Design the link that carries a humanoid's forearm and hand from one side of the elbow. The elbow's output face is 33 mm beside the arm's centre line, with a 16 mm pilot, six M3 threads on a 22 circle and, on the same circle midway between two of them, a 3 mm dowel. Below the elbow axis, on the centre line, hangs a twist unit 64 across: it begins at 37, and its mounting face, looking down, is at 94, with a 48 mm nose and four M3 threads on a 57 circle. A light cover plate on the other side, its inner face 33 mm from the centre line, needs two M3 threads 97 mm down, 7 mm to each side. An elbow cover needs M3 threads 20 mm to each side of the axis. A 3.5 mm cable with a plug of 7.4 × 5.4 comes out of the output's 10 mm bore and crosses to the unit at 41. Loads reach 30 N m about the elbow, 30 N m sideways and 30 N m of twist from the unit. 300 a year.

Held on one side only, the frame is a cantilever: a flat plate 6 mm thick from the elbow down, with a ring at its foot, milled in one piece.

The sideways load and the twist settle the material. A 16 mm hole lets the cable and its plug through, and beside it 23.6 mm of plate remain. That section has 23.6 × 6² / 6 = 142 mm³, so 30 N m sideways give 211 MPa, too close to the limit of 6061. At the foot, where the plate leaves the top of the ring and is 25.7 mm wide, they give up to 195 MPa, and the twist adds 30 000 / (0.285 × 25.7 × 6²) = 114 MPa of shear. Together that is √(195² + 3 × 114²) = 278 MPa, and 6061 yields at 276. I use 7075, which yields at about 500. Bending about the elbow runs in the plane of the plate and is only about 20 MPa at the hole and at most 45 at the foot.

The plate is 50 mm wide at the elbow and tapers to 24 at the foot, and it passes the unit with 1 mm of air. The ring is 6.5 mm thick, with the unit's screw heads sunk from below. A lug on its far side has the threads for the cover plate.

The plate meets the top of the ring just where the foot is stressed most, and cracks would start there in a sharp inner corner. So that corner has a radius of 0.8 mm, which leaves 0.2 of the 1 mm of air beside the unit.

The part in CadQuery (millimetres):

```python
"""Forearm frame. About the elbow, with y along its axis."""

import math
import cadquery as cq


def touch(r, x, y):
    """Where the line from the corner (x, y) touches the +x side of the circle r about the origin."""
    a = math.atan2(y, x) - math.copysign(math.acos(r / math.hypot(x, y)), y)
    return r * math.cos(a), r * math.sin(a)


CLEAR = 3.4                     # clearance holes
COUNTERBORE = 6
LEAD_IN = 0.4
TIGHT = 0.02                    # the dowel's hole is reamed this much over, as the dowel is held in the elbow's output

NOSE = 48
MOUNT = 57
OUTPUT = 22
PILOT = 16
OUT = 8.5
TUBE_BORE = 10

BRACKET = 6.5
ARM_FACE, ARM_PLATE = 33, 6     # from the arm's middle to the elbow's output face; thickness of the plate
ROLL_Z = -102.5
FOOT_RADIUS = 0.8               # in the corner of plate and ring; the unit is 1 from the plate
CHEEK_POSTS = [(-20, 0), (20, 0)]

low, high = ROLL_Z + OUT - BRACKET, ROLL_Z + OUT

# The plate, with the seat of the output's pilot
x, z = touch(25, 12, low)
plate = (
    cq.Workplane("XZ", origin=(0, ARM_FACE, 0))
    .moveTo(x, z)
    .threePointArc((0, 25), (-x, z))
    .lineTo(-12, low)
    .lineTo(12, low)
    .close()
    .extrude(-ARM_PLATE)
    .pushPoints([(0, 0)])
    .cboreHole(TUBE_BORE + 1, PILOT, 2.5)
)
plate = (
    plate.faces("<Y")
    .edges(cq.selectors.NearestToPointSelector((0, ARM_FACE, 0)))
    .chamfer(LEAD_IN)
)

# Output screws, dowel, cheek posts and cable way
plate = (
    plate.copyWorkplane(cq.Workplane("XZ", origin=(0, ARM_FACE, 0)))
    .polarArray(OUTPUT / 2, 30, 360, 6)
    .hole(CLEAR)
    .pushPoints([(OUTPUT / 2, 0)])     # the dowel that sets the frame's angle on the elbow's output
    .hole(3 + TIGHT)
    .pushPoints(CHEEK_POSTS)
    .hole(3)
    .pushPoints([(0, -41)])            # cable way
    .hole(16)
)

# The ring that holds a twist unit, output down, at the foot of the plate; the cover plate is screwed to its other side
x, y = touch(33, 12, ARM_FACE)
ring = (
    cq.Workplane("XY", origin=(0, 0, low))
    .moveTo(x, y)
    .lineTo(12, ARM_FACE)
    .lineTo(12, ARM_FACE + ARM_PLATE)
    .lineTo(-12, ARM_FACE + ARM_PLATE)
    .lineTo(-12, ARM_FACE)
    .lineTo(-x, y)
    .threePointArc((0, -33), (x, y))
    .close()
    .extrude(BRACKET)
    .polyline([(-12, -ARM_FACE), (12, -ARM_FACE), (22, -24), (-22, -24)])
    .close()
    .extrude(BRACKET)
)

# The seat of the unit's nose and its screw holes
ring = (
    ring.faces("<Z")
    .workplane(origin=(0, 0, low))
    .hole(NOSE)
    .polarArray(MOUNT / 2, 45, 360, 4)
    .cboreHole(CLEAR, COUNTERBORE, BRACKET - 3.5)
)
ring = (
    ring.faces(">Z")
    .edges(cq.selectors.NearestToPointSelector((0, 0, high)))
    .chamfer(LEAD_IN)
)
ring = ring.cut(
    cq.Workplane("XZ", origin=(0, -ARM_FACE, (low + high) / 2))
    .pushPoints([(-7, 0), (7, 0)])
    .circle(3 / 2)
    .extrude(-8)
)

# rounds the inner corner
bend = FOOT_RADIUS * (1 - math.sqrt(0.5))
corner = (
    cq.Workplane("YZ")
    .moveTo(ARM_FACE - 2, high - 1)
    .lineTo(ARM_FACE + 1, high - 1)
    .lineTo(ARM_FACE + 1, high + 2)
    .lineTo(ARM_FACE, high + 2)
    .lineTo(ARM_FACE, high + FOOT_RADIUS)
    .threePointArc((ARM_FACE - bend, high + bend), (ARM_FACE - FOOT_RADIUS, high))
    .lineTo(ARM_FACE - 2, high)
    .close()
    .extrude(12, both=True)
)

result = plate.union(ring).union(corner)
```
